Two of these close the front and back of a combat robot's chassis, so two are made a year. They should be interchangeable. Heights are from the base plate's top face, sideways sizes from the wall's middle.

- Base plate 5 mm thick; top plate 2.5 mm thick, its underside at 50 mm. Both can be slotted to suit.
- The opening between the neighbouring walls is 103 mm.
- A plastic buffer is fixed to the outer face by two M5 screws at ±20 mm, 7.5 mm up, which reach 7 mm past that face. It passes the push of a bent weapon ring into this wall.
- At one end, an M4 screw at 66.5 mm height, in the middle, pulls the weapon motor outward against the belt with about 280 N. The wall must hold that screw's head.

The buffer's push is the heavy load, so the wall must be locked into the plates and thick enough to thread. I use 6.35 mm 6061-T6, laser-cut, with the holes drilled and tapped in a jig. M5 threads go through the full thickness, so no nuts are needed inside.

The wall is 102 mm long and 50 mm high. A tab 50 mm wide goes 4 mm into the base plate and stays short of its underside. At the top, a 30 mm lug passes through the top plate, which locks that edge too.

The lug rises to 75.5 mm and has a 4.5 mm hole for the motor's screw. The pull acts 14 mm above the top plate: 280 N × 14 mm over 202 mm³ is 19 MPa, so no brace is needed. At the other end the lug only locks the wall; one shape then serves both. The lug's top corners have a 9 mm radius.

CAD program (build123d, mm):

```python
"""End wall. Lies flat: y is the height above the base plate. It backs a rub block."""

from build123d import *

PLATE = 6.35
CLEAR = {3: 3.4, 4: 4.5, 5: 5.5}
LEAD_IN = 0.5
BASE_Z, BASE_T, DECK_T = 8, 5, 2.5
POST_H = 50
BAY_Z = BASE_Z + BASE_T
DECK_Z = BAY_Z + POST_H
DECK_TOP = DECK_Z + DECK_T
WALL_TAB_H = 4
END_L = 102
END_TAB_L = 50
LUG_W = 30  # an end wall's lug stands through the top plate; at the motor's end it takes the jack screw
RUB_T = 15
RUB_SCREW_SPAN = 40
MOTOR_SPACER_H = 10
MOTOR_PLATE_T = 8
MOTOR_Z = DECK_TOP + MOTOR_SPACER_H
JACK_Z = MOTOR_Z + MOTOR_PLATE_T / 2
BLOCK_EDGE = 9


def pair(at, dx=0, dy=0):
    return [(at[0] + s * dx / 2, at[1] + s * dy / 2) for s in (1, -1)]


RUB_SCREWS, JACK_AT = pair((0, RUB_T / 2), dx=RUB_SCREW_SPAN), (0, JACK_Z - BAY_Z)

with BuildPart() as wall:
    with BuildSketch() as outline:
        Rectangle(END_L, POST_H, align=(Align.CENTER, Align.MIN))
        Rectangle(END_TAB_L, WALL_TAB_H, align=(Align.CENTER, Align.MAX))
        Rectangle(LUG_W, JACK_AT[1] + BLOCK_EDGE, align=(Align.CENTER, Align.MIN))
        chamfer(outline.vertices().group_by(Axis.Y)[0], 2 * LEAD_IN)
        fillet(outline.vertices().group_by(Axis.Y)[-1], BLOCK_EDGE)
    extrude(amount=PLATE)
    with Locations(*RUB_SCREWS):
        Hole(5 / 2)
    with Locations(JACK_AT):
        Hole(CLEAR[4] / 2)

result = wall.part
```
